- Job: carry the bearing at the front pivot of a scissor arm, where the arm hinges on the cart's base.
- Bearing: bought wrapped bush, 16 mm bore, 18 mm outside, 20 mm long, pressed in.
- Arm: 10 mm steel plate. Its eye has an 18 mm outer radius about the pivot and can be cut to suit this part.
- The part sits centrally on the arm, between two fixed lugs whose inner faces are 22.4 mm apart.
- Load: 11 kN across the pivot at the start of every full lift, over an arc of 58°.
- Both arms' pivots must line up after the arm frame has been welded.
- Quantity: 3,000 a year.

The bush is twice as long as the arm is thick, so it needs a sleeve to support it over its full length. I saw a 20 mm slice from 25 mm round S355 bar and weld it into the arm.

The bore is finished to 18 mm after welding. Heat would otherwise pull it out of round and out of line with the other arm.

The 25 mm outside leaves a 3.5 mm wall round the bush, and still about 5 mm of arm plate round the boss. A fatter boss would eat into that ring. The length equals the bush's and leaves 1.2 mm to the lug on each side, room for paint and for the welded frames' tolerances. Pressure on the bush is 11,000 / (16 x 20) = 34 MPa.

The part in FreeCAD (millimetres):

```python
"""Hinge boss."""

import FreeCAD as App
import Part
from FreeCAD import Vector

BUSH_D = 18
BUSH_L = 20
HINGE_BOSS = (25, BUSH_L)

diameter, length = HINGE_BOSS
bore = BUSH_D

boss = Part.makeCylinder(diameter / 2, length)
result = boss.cut(Part.makeCylinder(bore / 2, length))

Part.show(result)
```
